Hoses and cables for a saw's moving head rise through its steel deck inside a short steel tube. Please design the lining that keeps them off the steel's edges.

Take the deck's top as zero. The deck is 10 mm thick and has a 52 mm hole. The tube stands on it in line with the hole, also with a bore of 52 mm, and ends at +55 mm.

A cable conduit, a 14 mm coolant hose, an 11 mm cable and a 6 mm pressure tube share the passage, so leave them as much of the bore as you can. Below the deck they turn off sideways. The head travels up to 220 mm at each cut, and hose and pressure tube slide up and down with it. There is no other load.

Coolant and some oil will wet the part. It has to stay put without a screw, which would stand in the hoses' way. Quantity: 400 a year.

What rubs here is a hose against a sawn or laser cut steel edge. A plain sleeve of PVC covers both the tube's bore and the hole in the deck, and gives the hoses a smooth wall to slide on. Tube sawn to length, slit, deburred and rounded inside at both ends is enough for 400 a year.

The sleeve is 67 mm long. It ends level with the top of the steel tube and stands 2 mm out below the deck. The hoses turn off sideways there, so they bear on the plastic and not on the plate's lower edge. Hose and pressure tube slide over the plastic's own edge by up to 220 mm at each cut, and a square edge would scrape them. So the inner edge at both ends has a radius of 1 mm.

Its outside is 51.8 mm, 0.2 mm less than the bore. That leaves a thin gap for the glue that holds it. A closed sleeve would slide in by hand only if the welded tube stood within 0.2 mm of the hole's middle and its bore were full size, and neither is sure. So a 3 mm slit runs along the sleeve's whole length. The sleeve closes by up to 0.9 mm to go in, which leaves 1.1 mm for both errors together, and even the 6 mm tube is too thick to reach the steel through the slit. The sleeve is glued in with its slit on a side to which no hose turns off.

The wall is only 1.5 mm thick, because it has steel all round it for nearly its whole length. That keeps 48.8 of the 52 mm free for the hoses.

The model, in OpenSCAD:

```openscad
// Large cable bush. z = 0 is its lower end, 12 mm below the deck's top.

$fn = 192;

deck_t = 10;
hose_tube_d = 57;
hose_tube_h = 55;
tube_wall = 2.5;
liner_wall = 1.5;
liner_proud = 2;
edge_r = 1;  // hoses slide over the bore's edges
slit_w = 3;  // lets the sleeve close to go in
eps = 0.01;

// The bore's edge is rounded at both ends.
module ring(bore, outside, length, edge_r) {
    x = bore / 2 + edge_r;
    rotate_extrude()
        polygon(concat(
            [[outside / 2, 0], [outside / 2, length]],
            [for (a = [90:5:180]) [x + edge_r * cos(a), length - edge_r + edge_r * sin(a)]],
            [for (a = [180:5:270]) [x + edge_r * cos(a), edge_r + edge_r * sin(a)]]
        ));
}

tube_d = hose_tube_d;
tube_h = hose_tube_h;

outside = tube_d - 2 * tube_wall - 0.2;

length = liner_proud + deck_t + tube_h;

difference() {
    ring(outside - 2 * liner_wall, outside, length, edge_r);
    translate([-slit_w / 2, 0, -eps])
        cube([slit_w, outside, length + 2 * eps]);
}
```
